Upper half of a drone camera's case. Datum: centreline x = 0, lens toward −y, ground z = 0.

- The lower half meets it at z 12.3: 27 x 58 mm, y −36 to 22, corners 3 mm, floor 1 mm thick from z 6. Four 1.4 x 5 mm tapping screws come up through that floor at (±9.7, −31.5) and (±9.7, 18).
- The roof is taped to the aircraft at z 19, over 23 x 32 mm from y −19.5.
- A lens head, 9.6 mm across, turns on 3 mm trunnions about y −32, z 15. Rubber rings press outward at x ±6.55. The lower half bears the trunnions from below in two cheeks, x ±6.55 to ±7.65 and y −35.7 to −27, which rise past the seam to z 15; this part closes the bearing.
- At 30 degrees down, two fingers on the head stop against this part at x ±4.3, y −26, z 18, pushed by hand.
- The board is 24 mm wide from y −24.6 to 15, and 15.8 mm wide from there to y 21.8. On it, top face z 12.3: a lead socket at (−12.8, −0.4), 5.5 mm wide and 3.5 high, open to −x; a card socket 13.8 mm wide and 1.7 high at the rear.
- The electronics need air.
- 60,000 a year.

The lid is an ABS moulding with 1 mm walls. Everything that passes a wall does so through a notch open to the seam: lead, card, bearing cheeks and two air holes beside the lens. The tool therefore needs no slides.

The lens head reaches z 15 + 4.8 = 19.8, higher than the roof, so the roof is cut away above it. Beside the cut two cheeks, 1.1 mm thick, close the trunnions' bores from above. Their inner faces at x ±6.55 take the rubber rings, and chamfers lead the rings in. Short ribs tie the cheeks to the front screw posts, which back them against the rings' push.

Four posts, 3 mm across, run down to the lower half's floor at z 7. The screws then clamp post against floor and bite 4 mm, and no boss is needed below.

The roof itself is the stop at 30 degrees. A rib 1.1 mm thick and 1.8 mm deep crosses it just behind the fingers and joins the cheeks, so a hard push doesn't bend the skin.

The model, in CadQuery:

```python
"""Camera lid."""

import math
import cadquery as cq

WALL = 1.0
DRAFT = 1.0
BELLY = 20.5
SOCKET_H = 3.5
PAD_T = 1.5
CASE_W, CASE_FRONT, CASE_BACK, CASE_R = 27, -36, 22, 3
CASE_BOTTOM, CASE_SEAM = 6, 12.3
CASE_TOP = BELLY - PAD_T
PIVOT_Y = -32
PIVOT_Z = 15
PORT_X, PORT_W = 10.2, 1.3  # an air hole at the seam on each side of the lens
CASE_SCREW_X, CASE_SCREW_Y = 9.7, (-31.5, 18)
HEAD_D = 9.6
HEAD_W = 10.6
TRUNNION_D = 3
SQUEEZED = 1.25
CHEEK, CHEEK_T, CHEEK_BACK, CHEEK_LEAD = HEAD_W / 2 + SQUEEZED, 1.1, PIVOT_Y + 5, 0.35
TAIL_L = 6.8
CAM_SOCKET = (-12.8, -0.4)
CARD_SOCKET = (13.8, 15.9, 1.7)  # Hirose DM3AT
PILOT, BOSS = 1.1, 3


def slope(degrees):
    return math.tan(math.radians(degrees))


def patch(x0, x1, y0, y1):
    return x0, x1, y0, y1


def oblong(w, y0, y1):
    return patch(-w / 2, w / 2, y0, y1)


def drafted(plan, z0, z1, draft=DRAFT):
    """A prism that has the outline at z0 and narrows toward z1."""
    x0, x1, y0, y1 = plan
    w, length = x1 - x0, y1 - y0
    inset = (z1 - z0) * slope(draft)
    return (
        cq.Workplane("XY", origin=((x0 + x1) / 2, (y0 + y1) / 2, z0))
        .rect(w, length)
        .workplane(offset=z1 - z0)
        .rect(w - 2 * inset, length - 2 * inset)
        .loft(ruled=True)
    )


def case_body(depth):
    """The top half of the camera's case from its seam, or what lies depth inside it."""
    return (
        cq.Workplane("XY", origin=(0, (CASE_FRONT + CASE_BACK) / 2, CASE_SEAM))
        .sketch()
        .rect(CASE_W - 2 * depth, CASE_BACK - CASE_FRONT - 2 * depth)
        .vertices()
        .fillet(CASE_R - depth)
        .finalize()
        .extrude(CASE_TOP - depth - CASE_SEAM, taper=DRAFT)
        .faces(">Z")
        .edges()
        .fillet(1.6 - depth)
    )


CASE_SCREWS = [(side * CASE_SCREW_X, y) for y in CASE_SCREW_Y for side in (1, -1)]

part = case_body(0).cut(case_body(WALL))

# For the tub's cheeks, the lead's socket and the card's, and the air holes.
x, y = CAM_SOCKET
notches = [
    (oblong(2 * (CHEEK + CHEEK_T + 0.2), CASE_FRONT - 1, CHEEK_BACK), PIVOT_Z - CASE_SEAM),
    (patch(x - 2, x + 2, y - 3, y + 3), SOCKET_H + 0.2),
    (oblong(CARD_SOCKET[0] + 0.7, CASE_BACK - 2, CASE_BACK + 2), CARD_SOCKET[2] + 0.2),
    *((patch(at - PORT_W / 2, at + PORT_W / 2, CASE_FRONT - 1, CASE_FRONT + 2), PORT_W) for at in (PORT_X, -PORT_X)),
]
for plan, height in notches:
    part = part.cut(drafted(plan, CASE_SEAM, CASE_SEAM + height, 3))

# The two walls that carry the lens head, from its axis to the case's wall.
cheek = drafted(patch(CHEEK, CHEEK + CHEEK_T, CASE_FRONT + 0.3, CHEEK_BACK), PIVOT_Z, CASE_TOP - 0.5, -0.5)
part = part.union(cheek).union(cheek.mirror("YZ"))

# the bosses back the cheeks
tie = drafted(
    patch(CHEEK + 0.5, CASE_SCREW_X, CASE_SCREW_Y[0] - 1, CASE_SCREW_Y[0] + 1), PIVOT_Z + 0.2, CASE_TOP - 0.5, -0.5
)
part = part.union(tie).union(tie.mirror("YZ"))

# a rib stiffens the roof where the lens head's fingers stop on it
inner, outer, back = CHEEK + 0.1, CHEEK + CHEEK_T + 0.1, PIVOT_Y + TAIL_L + 0.9
rib_z = CASE_TOP - WALL - 1.8, CASE_TOP - 0.5
rib = drafted(oblong(2 * outer, CHEEK_BACK - 0.5, back + CHEEK_T), *rib_z, -DRAFT).cut(
    drafted(oblong(2 * inner, CHEEK_BACK - 1.5, back), *rib_z, DRAFT)
)
part = part.union(rib)

# room for the lens head
part = part.cut(
    drafted(oblong(2 * CHEEK, CASE_FRONT - 1, PIVOT_Y + HEAD_D / 2 - 0.6), CASE_SEAM, CASE_TOP + 1, 0.5)
)

# The trunnions' bore, and the chamfers at the cheeks' split that lead the rubber rings in.
reach, lead = CHEEK + CHEEK_T + 0.3, 3 * CHEEK_LEAD
bore = cq.Workplane("YZ", origin=(0, PIVOT_Y, PIVOT_Z)).circle(TRUNNION_D / 2 + 0.1).extrude(reach, both=True)
chamfers = (
    cq.Workplane("XZ", origin=(0, PIVOT_Y, PIVOT_Z))
    .polyline([
        (CHEEK - CHEEK_LEAD, -2 * lead),
        (CHEEK + CHEEK_LEAD, 0),
        (CHEEK - CHEEK_LEAD, 2 * lead),
        (-CHEEK + CHEEK_LEAD, 2 * lead),
        (-CHEEK - CHEEK_LEAD, 0),
        (-CHEEK + CHEEK_LEAD, -2 * lead),
    ])
    .close()
    .extrude(CHEEK_BACK - PIVOT_Y - 0.5, both=True)
)
part = part.cut(bore).cut(chamfers)

# screw bosses, which grow toward the roof, and their pilot holes
boss_h = CASE_TOP - 0.5 - (CASE_BOTTOM + WALL)
boss = cq.Solid.makeCone(BOSS / 2, BOSS / 2 + boss_h * slope(0.5), boss_h)
screws = cq.Workplane("XY", origin=(0, 0, CASE_BOTTOM + WALL)).pushPoints(CASE_SCREWS)
part = part.union(screws.eachpoint(lambda loc: boss.moved(loc), True))
pilots = (
    cq.Workplane("XY", origin=(0, 0, CASE_BOTTOM + WALL))
    .pushPoints(CASE_SCREWS)
    .circle(PILOT / 2)
    .extrude(CASE_SEAM - CASE_BOTTOM - WALL)
)
part = part.cut(pilots)

result = part
```
